An electric aircraft has two battery packs slung between its keel beams, and each needs the trough that forms its case: 24 a year. Heights are from the hull's waist, widths from the centre line. The beams' tops are at −10 mm, their inner faces at 205 mm and outer faces at 229 mm. They have tapped M5 holes 217 mm out, at the pack's middle and 190 mm fore and aft of it.

Four battery modules, each 98 mm wide, 420 mm long and 138 mm high and weighing 11.6 kg, stand side by side, bonded into one block, with tops no higher than the lid at −8.5 mm. Cooling air enters and leaves below through two 140 mm pipes with 2 mm walls, 120 mm either side of the middle. In its underside each module has two rows of five slots for this air, one row at each pipe's station: 10 mm wide, 140 mm long, at 18 mm pitch across the module. End walls, a centre baffle and the pipes are welded on. The belly's inside is as high as −212 mm at the centre and about −173 mm at 202 mm out. Landings reach 3.9 g.

The case must hang from the beams, hold 46 kg and leave an air space under the modules. One folded sheet does all three. I use 1.5 mm 5052, which bends and welds well, cut by laser and folded with 3 mm inner radii.

The top flanges lie on the keel beams, with six 5.5 mm holes. In a hard landing the modules press with 46.4 × 9.81 × 3.9 = 1.78 kN, about 300 N per screw position. The sides hang 3 mm clear of the beams.

At −149 mm the floor turns inward to form two ledges for the outer modules, while the welded baffle carries the inner two. Between the ledges a sump slopes down to −185 mm, following the belly, and gives the air 36 mm of depth. Its flat bottom is 290 mm wide, enough for the two 136 mm air holes, and its edges lie 8 mm above the belly. The ledges reach in only to 188 mm, because the outer modules' slots run from 106 to 188 mm out: ledges that reached in to 150 mm would shut two of the five in each row and partly cover a third. Beside the outermost slot the slope leaves a gap of 6 mm, or 6 × 140 = 840 mm². That is more than the slot's share of the pipe, which feeds 20 slots: 136² × π / 4 / 20 = 726 mm². I ask the designer of the baffle and end walls to cut them to this sump, 376 mm wide at its mouth and 290 mm at its floor.

Each ledge keeps nearly 7 mm of flat under its module's outer edge. A module would tip off such a ledge alone, but the bonded block spans from ledge to ledge. In a hard landing each ledge takes up to 890 N, 9 mm from the tray's side, and bends to 890 × 9 / (420 × 1.5² / 6) = 51 MPa; even soft 5052 yields only at 65 MPa. The tray is 486 mm long and open at both ends, so every fold is straight.

The part in FreeCAD (millimetres):

```python
"""Battery tray. The outer modules stand on its two ledges, beside an air sump."""

import math

import FreeCAD as App
import Part
from FreeCAD import Vector

AXIS_DROP = 50  # middle of the keel beams below the waist
KEEL_WIDTH = 24
KEEL_HEIGHT = 80
KEEL_IN = 205
KEEL_X, KEEL_OUT = KEEL_IN + KEEL_WIDTH / 2, KEEL_IN + KEEL_WIDTH
KEEL_TOP = -AXIS_DROP + KEEL_HEIGHT / 2
PACK_SHEET = 1.5
PACK_LENGTH = 486
PACK_HALF = 202
PACK_BOTTOM = -149
PACK_SCREWS = 190
SUMP_MOUTH, SUMP_HALF, SUMP_BOTTOM = 188, 145, -185  # the ledges end where the outer modules' air slots begin
AIR_NECK = 140
AIR_WALL = 2
AIR_AT = 120


def bores(points, d, z0, z1):
    """Round bars along z, to cut holes with."""
    return [Part.makeCylinder(d / 2, abs(z1 - z0), Vector(x, y, min(z0, z1))) for x, y in points]


def necks(pack):
    """A pack's inlet and outlet."""
    return [(0, pack - AIR_AT), (0, pack + AIR_AT)]


def folded(line, thick, radius, y):
    """The edge of a sheet that is folded along a line through its middle, with that inner radius."""
    points = [Vector(x, y, z) for x, z in line]
    ways = [(b - a).normalize() for a, b in zip(points, points[1:])]
    pairs = list(zip(ways[:1] + ways, ways + ways[-1:]))
    right, left = [], []  # corners with their radii
    for i, (point, (u, v)) in enumerate(zip(points, pairs)):
        mitre = Vector(-u.z - v.z, 0, u.x + v.x) * (thick / 2 / (1 + u.dot(v)))
        if i in (0, len(points) - 1):
            radii = (0, 0)
        elif u.x * v.z - u.z * v.x > 0:
            radii = (radius + thick, radius)
        else:
            radii = (radius, radius + thick)
        right.append((point - mitre, radii[0]))
        left.append((point + mitre, radii[1]))

    corners = right + left[::-1]
    edges = []
    last = corners[-1][0]
    for i, (corner, r) in enumerate(corners):
        if r == 0:
            edges.append(Part.LineSegment(last, corner).toShape())
            last = corner
            continue
        back = (corners[i - 1][0] - corner).normalize()
        ahead = (corners[i + 1][0] - corner).normalize()
        half = back.getAngle(ahead) / 2
        start = corner + back * (r / math.tan(half))
        end = corner + ahead * (r / math.tan(half))
        middle = corner + (back + ahead).normalize() * (r / math.sin(half) - r)
        edges.append(Part.LineSegment(last, start).toShape())
        edges.append(Part.Arc(start, middle, end).toShape())
        last = end
    return Part.Face(Part.Wire(edges))


def both_sides(points):
    return [(side * x, y) for x, y in points for side in (-1, 1)]


PACK_EDGE = KEEL_OUT + 2
PACK_BEND = 3
TRAY_LINE = [(-x, z + PACK_SHEET / 2) for x, z in ((PACK_EDGE, KEEL_TOP), (PACK_HALF - PACK_SHEET / 2, KEEL_TOP), (PACK_HALF - PACK_SHEET / 2, PACK_BOTTOM),
                                                   (SUMP_MOUTH, PACK_BOTTOM), (SUMP_HALF, SUMP_BOTTOM))]
TRAY_LINE += [(-x, z) for x, z in TRAY_LINE[::-1]]
PACK_HOLES = both_sides([(KEEL_X, k * PACK_SCREWS) for k in (-1, 0, 1)])

tray = folded(TRAY_LINE, PACK_SHEET, PACK_BEND, -PACK_LENGTH / 2).extrude(Vector(0, PACK_LENGTH, 0))
tray = tray.cut(bores(PACK_HOLES, 5.5, KEEL_TOP, 0) + bores(necks(0), AIR_NECK - 2 * AIR_WALL, SUMP_BOTTOM, PACK_BOTTOM))

result = tray
Part.show(result)
```
